- A pool robot lifted from the water must empty through its floor. This valve lets the water out there, and stays shut while the pump runs.
- Opening: three slots side by side, each 7 × 28 mm and 11 mm apart, in a flat floor 3 mm thick. The datum is the middle slot's centre.
- Two mounting holes of 3.5 mm at x = ±12, y = 22; 7 mm of height is free above the floor.
- The valve sits on the outside, under the floor. The pool's floor is 10 mm below that face.
- While running, pressure inside is slightly lower than outside; on lifting, some 40 mm of water stands on the slots.
- Chlorinated water, sand, sun.
- Two per robot, 80,000 a year.

Suction has to close this valve and a few centimetres of water have to open it, so it should be thin and soft: compression-moulded silicone, 1 mm thick.

The sheet measures 38 × 46 mm. It laps the group of slots by 4.5 mm at the sides and 4 mm at the free edge. At 1 mm it leaves 9 mm to the pool's floor, so it does not scrape when shut.

It is held only along one edge, and about 35 mm of it hangs free. Two moulded studs pass up through the 3 mm floor, and 4.7 mm barbs hold them in the 3.5 mm holes. The barbs taper toward their tips, to go in by pulling from inside, and nothing metal is left to rust or fall out.

A barb alone would leave nothing to pull: its tip enters the hole by only 1.9 mm before the barb jams, and so stays 1.1 mm below the floor's upper face. Each barb therefore runs out into a tail 2.5 mm thick and 15 mm long, of which some 14 mm then stands above the floor to grip. Once the flap is in, and before anything is fitted over it, the tails are cut off just above the barbs, as only 7 mm of height is free there.

The model, in CadQuery:

```python
"""Drain flap."""

import math
import cadquery as cq

WALL = 3
STUD_BARB = 4.7
DRAIN_STUDS = [(-12, 22), (12, 22)]
DRAIN_T = 1
DRAIN_FLAP = [(19, -18), (19, 28), (-19, 28), (-19, -18)]
FLAP_HOLE = 3.5
PULL_TAIL = (2.5, 15)  # thickness, length beyond the barb; cut off once the flap is in


def tan(degrees):
    return math.tan(math.radians(degrees))


def stud(z):
    """Feature: a barbed stud that is pulled through the base's wall."""
    neck = z + WALL + 0.02
    thick, long = PULL_TAIL
    barb = cq.Solid.makeCone(
        STUD_BARB / 2, STUD_BARB / 2 - 3.5 * tan(20), 3.5, cq.Vector(0, 0, neck)
    )
    tail = (
        cq.Workplane("XY", origin=(0, 0, neck + 1))  # rooted inside the barb
        .circle(thick / 2)
        .extrude(2.5 + long)
    )
    return (
        cq.Workplane("XY", origin=(0, 0, z))
        .circle((FLAP_HOLE - 0.04) / 2)
        .extrude(neck - z)
        .union(cq.Workplane(obj=barb))
        .union(tail)
    )


result = cq.Workplane("XY").polyline(DRAIN_FLAP).close().extrude(DRAIN_T).edges("|Z").fillet(3)
for x, y in DRAIN_STUDS:
    result = result.union(stud(DRAIN_T).translate((x, y, 0)))
```
